- Guides a whisk's handle on its shaft and stops it at the top of its stroke. Datum: the handle's lower face, heights positive upward.
- Shaft: 5 mm, polished, turning and sliding 80 mm. Its tip stands on the bowl 207 mm below the datum at rest.
- Handle tube: 21.2 mm bore.
- Lower cap: 0.4 mm sheet, 5.5 mm tall, 8.5 mm opening, 20.4 mm inside, bevelled at 30° over its lowest 2.2 mm.
- Nut on the shaft: 8.4 mm across, its underside at 32 mm at rest.
- A cup hangs round the shaft down to 13.5 mm, with a 9.3 mm mouth and a 15 mm brim.
- A 17 mm plastic tube ends at 14 mm and needs centring, with free end play.
- It must not jam at a 10° lean. Pull at the stop is 100 N.
- Wash water must get out; 70 °C. 300,000 a year.

Jamming decides the length. With the tip 206 mm below a 32 mm bore, the two end forces add up to 13.8 times the side force. At a friction of 0.2 the slide locks at about 20° of lean, where a 10 mm bore would lock at 7°. So a slim stem rises inside the cup to the nut, and a nose reaches 0.8 mm out of the cap.

I mould it in black acetal. The bore is reamed to 5.2 mm, because a pin this long needs draft and the shaft needs a parallel hole.

The collar is 21.3 mm across, a 0.1 mm press in the tube. The skirt below it sits in the cap, and the underside is hollow to keep the walls even. The collar's rim centres the plastic tube with play. Three 2 mm holes drain the web. With an 8.5 mm opening in the lower cap, the only ways out below it are 0.1 mm gaps, round the nose and round the shaft. A wet gap that narrow keeps air out up to 2 × 0.072 N/m / 0.1 mm = 1.4 kPa, or 147 mm of water, and in a handle closed at the top the water stays in. So I ask the lower cap's designer for a 12 mm opening. The nose is 8.3 mm across, which leaves 1.85 mm round it, and the skirt keeps its seat, which lies outside 17 mm. Air must also get in above the water, or the 2 mm drains hold it as a straw does under a finger. So I ask the designers of the handle tube and of the plastic tube inside it for a 3 mm vent each near the top, at 125 mm. Even then a drop hanging in a 2 mm drain can hold back up to 4 × 0.072 N/m / 2 mm = 0.14 kPa, or 15 mm of water; a shake sends most of it out, and the vents let the rest dry.

The model, in FreeCAD:

```python
"""Guide bushing. Its collar is pressed into the tube and its skirt sits in the lower cap. The long stem guides the shaft and stops the nut."""

import FreeCAD as App
import Part
from FreeCAD import Vector
from math import radians, tan

SHEET = 0.4  # wall of handle tube and lower cap
TIGHT, STEEL_TIGHT = 0.1, 0.04  # press fits on a diameter, in plastic and in steel
PLAY, EDGE = 0.2, 0.3  # running fit on a diameter, and lead-in
DRAFT, ROOT = tan(radians(0.6)), 0.6  # slope and root radius of moulded walls
HANDLE_D = 22
BEVEL_H, BEVEL_ANGLE = 2.2, 30  # lower end
TUBE_R = HANDLE_D / 2 - SHEET
CAP_R = TUBE_R + STEEL_TIGHT / 2
BEVEL_SLOPE = tan(radians(BEVEL_ANGLE))
FACE_R = CAP_R - BEVEL_H * BEVEL_SLOPE
NOSE_D, NOSE_H = 8.3, 0.8  # the bushing's nose stands out of the lower cap, whose opening must grow to 12 mm to let water out round it
BUSH_L, COLLAR_Z, BUSH_WEB, BUSH_RIM, BUSH_LEAD_IN = 32, 12.5, 2, 7, 2
DRAINS, DRAIN_D = 3, 2
SHAFT_D = 5
GUIDE_D = 17


def at(*corners):
    """Filter for the circular edges about Z that pass through corners (r, z)."""
    return lambda edge: isinstance(edge.Curve, Part.Circle) and any(
        abs(edge.Curve.Radius - r) < 1e-3 and abs(edge.Curve.Center.z - z) < 1e-3 for r, z in corners
    )


bore, nose, web, seat = (SHAFT_D + PLAY) / 2, NOSE_D / 2, COLLAR_Z - BUSH_WEB, GUIDE_D / 2 + PLAY
rim, collar, top, lean = CAP_R - SHEET - PLAY / 2, TUBE_R + TIGHT / 2, COLLAR_Z + BUSH_RIM, COLLAR_Z * DRAFT

profile = [
    (bore + EDGE, -NOSE_H), (nose, -NOSE_H), (nose + lean, web), (seat - 2 * lean, web), (seat - lean, SHEET),
    (FACE_R - EDGE, SHEET), (rim, BEVEL_H + SHEET), (rim + lean, web - 1), (collar, web), (collar, top - BUSH_LEAD_IN),
    (collar - 2 * EDGE, top), (seat + 2 * EDGE, top), (seat, top - BUSH_LEAD_IN), (seat - PLAY / 2, COLLAR_Z),
    (nose + lean, COLLAR_Z), (nose - lean, BUSH_L), (bore + EDGE, BUSH_L), (bore, BUSH_L - EDGE),
    (bore, EDGE - NOSE_H),
]
outline = Part.makePolygon([Vector(r, 0, z) for r, z in profile + profile[:1]])
bush = Part.Face(outline).revolve(Vector(0, 0, 0), Vector(0, 0, 1), 360)

roots = at((nose + lean, web), (seat - 2 * lean, web), (nose + lean, COLLAR_Z))
bush = bush.makeFillet(ROOT, list(filter(roots, bush.Edges)))
ends = at((nose, -NOSE_H), (nose - lean, BUSH_L))
bush = bush.makeFillet(EDGE, list(filter(ends, bush.Edges)))

# wash water runs out through the web
drain = Part.makeCylinder(DRAIN_D / 2, BUSH_WEB, Vector((nose + seat) / 2, 0, web))
drains = [drain.rotated(Vector(0, 0, 0), Vector(0, 0, 1), i * 360 / DRAINS) for i in range(DRAINS)]

result = bush.cut(drains)
Part.show(result)
```
